Under a jack's piston, a 6 mm ball lets oil in from the pump and holds it there. Something must keep that ball near its seat and still let the oil past. That is your part.

Depths count from the cylinder's flat floor.
- **Pocket:** tapped M10 x 1 for 8 mm, 9 mm wide below that. The closed ball's top is 7.9 mm down and its centre 10.9 mm.
- **Ball lift:** about 3 mm.
- **Piston:** when home, its underside is 2.5 mm above the floor. A pad that touches the floor leaves 11 mm round the pocket's axis; the cylinder's wall leaves 8.6 mm.

Each pump stroke sends 1.7 cm³ through, in half a second at the quickest. Pressure reaches 69 MPa, equal on all sides. It must not work loose. Clean oil; 3,000 a year.

One hexagonal hole does two jobs here. It takes the key that tightens the part, and it lets oil past the ball. At 5 mm across flats the 6 mm ball can't enter: it stops on the flats, and the six corners stay open. They give about 2 mm², so the quickest stroke passes at under 2 m/s.

The threaded shank reaches 6 mm down, which lets the ball lift 3.2 mm. A 13 mm head tightens on the floor, so the depth is fixed by the part and the thread is held by preload. The head is 1.5 mm high and stays 1 mm below the piston. A relief of 8.5 mm under it lets the thread run out.

Pressure is balanced, so strength hardly matters; C45 stands the key. It is turned, threaded and drilled in one chucking, then broached, and stays bare in the oil.

The model, in CadQuery:

```python
"""Ball keeper."""

import math

import cadquery as cq

KEEPER_D, KEEPER_L, KEEPER_KEY = 10, 6, 5  # cages the outlet ball; oil passes in the corners of its hexagon
KEEPER_HEAD, KEEPER_HEAD_H, KEEPER_RELIEF = 13, 1.5, (8.5, -1.5, 0)  # the head tightens on the cylinder's floor, beside the piston's pad

relief_d, relief_z0, relief_z1 = KEEPER_RELIEF

keeper = (
    cq.Workplane("XZ")
    .moveTo(0, -KEEPER_L)
    .lineTo((KEEPER_D - 1.5) / 2, -KEEPER_L)
    .lineTo(KEEPER_D / 2, 0.75 - KEEPER_L)
    .lineTo(KEEPER_D / 2, relief_z0)
    .lineTo(relief_d / 2, relief_z0)
    .lineTo(relief_d / 2, relief_z1)
    .lineTo(KEEPER_HEAD / 2, relief_z1)
    .lineTo(KEEPER_HEAD / 2, KEEPER_HEAD_H)
    .lineTo(0, KEEPER_HEAD_H)
    .close()
    .revolve(360, (0, 0), (0, 1))
)

key = cq.Workplane("XY").polygon(6, KEEPER_KEY / math.cos(math.pi / 6)).extrude(KEEPER_L, both=True)

result = keeper.cut(key)
```
